On the little finger's middle bone, a therapy glove needs a bracket that holds the facing ends of two air bellows, which bend the joints on either side. Measured from its underside, which lies on cloth and tape, the bellows' necks sit 14 mm up and 15 mm apart, each snapped into a 9 mm hole in a wall 1 mm thick that tilts 4° toward its bellows; between them a cover with a channel 9.6 mm wide is stitched down through pairs of 1.5 mm holes, 3.6 mm apart and 5.6 mm in from each neck. At 1 bar the bellows push the two walls toward each other with 11.1 and 8.9 N, sweat reaches everything, and 5,000 brackets are needed a year.

Two walls on one foot come from a single strip of 1 mm sheet, stamped and bent up at both ends. That also gives the wall thickness that the necks need.

Each post is a 12 mm ring round its 9 mm eye, on two legs tied by a 1.2 mm cross bar, with a window above and below the bar. The lower window runs through the bend, so two strips of 1.8 mm carry the load there: 11.1 N × 13.5 mm / 0.6 mm³ = 250 MPa. Soft stainless could bend for good at that stress. Grade 420 is hardened after bending; it resists rust only moderately, so sweat is to be tested.

The foot is 9 mm wide, with 0.3 mm of play on each side in the cover's channel. The bends have an inside radius of 1.5 mm, which leaves 9.4 mm of flat foot for the two pairs of holes.

The part in OpenSCAD (millimetres):

```openscad
// Carrier 15.

$fn = 96;
eps = 0.01;

span = 15;
EYE_Z = 14;  // the bellows' axis
SHEET = 1;
SHEET_BEND = 1.5;
POST_LEAN = 4;  // each post leans toward its bellows, so a vented finger rests slightly bent
RING_D = 12;
EYE_D = 9;  // an eye's punched edge is rounded by tumbling
LEGS = 9;
WINDOW = 5.4;
WINDOW_R = 0.6;
BAR = 1.2;
BAR_DROP = 10;  // the cross bar that ties a post's legs, and its place under the eye
WINDOW_BACK = 2.6;  // the lower window runs through the bend, this far into the foot
STITCH_D = 1.5;
STITCH_PITCH = 3.6;
STITCH_X = 5.6;  // near each end, plate, foot, tape and glove are stitched through like a button

// How far ahead of the eye a post meets its foot, how far before that corner the bend begins, and the flat length from there to the eye.
rise = EYE_Z - SHEET / 2;
corner = rise * tan(POST_LEAN);
tangent = (SHEET_BEND + SHEET / 2) * tan(45 - POST_LEAN / 2);
stem = rise / cos(POST_LEAN) - tangent;

LAP = 0.5;  // the bent strip runs this far up into each post
BEND_STEPS = 32;

function reverse(points) = [for (i = [len(points) - 1 : -1 : 0]) points[i]];
function opposite(points) = [for (p = points) [-span - p[0], p[1]]];

// One face of the sheet, from the foot through the bend and a little up the post.
function bend(r) =
    let (centre = [-corner - tangent, SHEET + SHEET_BEND],
         arc = [for (i = [0 : BEND_STEPS])
                   let (a = -90 + (90 - POST_LEAN) * i / BEND_STEPS)
                   centre + r * [cos(a), sin(a)]])
    concat(arc, [arc[BEND_STEPS] + LAP * [sin(POST_LEAN), cos(POST_LEAN)]]);

module rounded_rectangle(size, r) {
    offset(r = r) offset(delta = -r) square(size);
}

// A post above its bend, about its eye: a ring on two legs.
module post_face() {
    difference() {
        offset(r = -WINDOW_R) offset(delta = WINDOW_R) {
            difference() {
                translate([-LEGS / 2, -stem]) square([LEGS, stem]);
                translate([-WINDOW / 2, -BAR_DROP + BAR / 2])
                    square([WINDOW, BAR_DROP - BAR / 2 + eps]);
            }
            circle(d = RING_D);
        }
        circle(d = EYE_D);
    }
}

module ends() {
    children();
    translate([-span, 0, 0]) rotate(180) children();
}

// The post's own plane, with its origin in the eye.
module upright() {
    translate([0, 0, EYE_Z]) rotate([0, POST_LEAN, 0]) rotate([90, 0, 90]) children();
}

module foot() {
    outer = bend(SHEET_BEND + SHEET);
    inner = bend(SHEET_BEND);
    rotate([90, 0, 0])
        linear_extrude(LEGS, center = true)
            polygon(concat(outer, reverse(inner), opposite(inner), reverse(opposite(outer))));
}

// Where a foot and its base plate have a pair of holes.
module stitch_holes() {
    for (x = [-STITCH_X, STITCH_X - span], y = [-1, 1] * STITCH_PITCH / 2)
        translate([x, y, -eps]) cylinder(d = STITCH_D, h = SHEET + 2 * eps);
}

module lower_window() {
    upright()
        translate([-WINDOW / 2, -BAR_DROP - BAR / 2 - EYE_Z, WINDOW_R - WINDOW_BACK])
            linear_extrude(SHEET + WINDOW_BACK - WINDOW_R)
                rounded_rectangle([WINDOW, EYE_Z], WINDOW_R);
    translate([-corner - WINDOW_BACK, -WINDOW / 2, -eps])
        linear_extrude(SHEET + 2 * eps)
            rounded_rectangle([WINDOW_BACK, WINDOW], WINDOW_R);
}

// A foot along -x with a post bent up at both ends.
module carrier() {
    difference() {
        union() {
            foot();
            ends() upright() linear_extrude(SHEET, center = true) post_face();
        }
        stitch_holes();
        ends() lower_window();
    }
}

carrier();
```
